At 1,800 rpm the field coils of our alternator's rotor press outward against the steel shoes of their poles. I need the insulation in between. Two pieces lie on each other at each of the four poles, in 1 mm of room.

Seen along the pole, from its centre:

- The pole, with its end insulation, is 480 × 130 mm with 5 mm corners. It is one piece with its shoe, which is 224 mm wide.
- The coil measures 560 × 210 mm outside.
- A steel bar, 60 mm wide, runs lengthwise through the shoe and over both ends of the coil. It is fitted before your part.
- Aluminium wedges, each 60 mm long, stand between neighbouring coils, two on each side of a pole. They lie against your part on the coil's side, from 105.5 to 114 mm off the centre line. Only 0.5 mm of paper parts them from the coil.

Each coil presses with roughly 18 kg × 188.5² × 0.12 m = 77 kN. Keep at least 8 mm of surface between the coil's outer edge and steel. Insulation is class H, 180 °C. We need 3,200 a year.

Aramid paper stands 180 °C, and here it is only squeezed flat. Each collar is 0.5 mm thick, so two fill the 1 mm of room. They are flat and all alike, so a die cuts them.

The collar is a frame with a 480 × 130 mm window for the pole. Outside it measures 576 × 234 mm, which is 8 mm beyond the coil's ends and 12 mm beyond its sides, for the surface distance.

The sides need the extra 4 mm because of the wedges. They are metal and bridge the overhang. With 8 mm at the sides too, the frame would be 226 mm wide, and what counts there would be 0.5 mm of paper from coil to wedge, the 1 mm edge of the two collars and the 1 mm by which they would stand out beyond the shoe: about 2.5 mm. At 234 mm the surface from wedge to shoe is 3 + 1 + 5 = 9 mm.

A closed frame could not get past the 224 mm shoe. I therefore slit one end, 2 mm wide, so the paper can be opened and threaded round the pole. The slit lies 50 mm off the centre line. The bar's edge is at 30 mm, so the paper under the bar stays whole.

A slit alone would be a leak path from copper to steel. The second collar is laid half a turn round, which puts its slit at the other end, and each covers the other's gap.

The model, in OpenSCAD:

```openscad
// Pole collar. Lies between a coil and its pole shoe, and stands out all round. It is slit beside the support bar to go round the pole; of each two, one covers the other's slit.

$fn = 96;

CORE_X = [344, 804];
CORE_L = CORE_X[1] - CORE_X[0];
LINER_T = 0.5;
LINER_CUFF = 8;
SIDE_CUFF = 12;  // beyond the coil's sides, where the metal wedges bridge the first 9
POLE_W = 130;
COIL_T = 40;
END_PLATE_T = 5;
PACKER_T = 5;
COLLAR_SLIT_Y = 50;

module centred(w, h, r) {
    offset(r = r)
        square([w - 2 * r, h - 2 * r], center = true);
}

// The outline so far outside a pole with its packers.
module round_pole(out) {
    centred(CORE_L + 2 * (END_PLATE_T + PACKER_T + out), POLE_W + 2 * out, PACKER_T + out);
}

module collar() {
    linear_extrude(LINER_T)
        difference() {
            centred(CORE_L + 2 * (END_PLATE_T + PACKER_T + COIL_T + LINER_CUFF), POLE_W + 2 * (COIL_T + SIDE_CUFF), PACKER_T + COIL_T + LINER_CUFF);
            round_pole(0);
            translate([0, COLLAR_SLIT_Y - 1])
                square([CORE_L, 2]);
        }
}

collar();
```
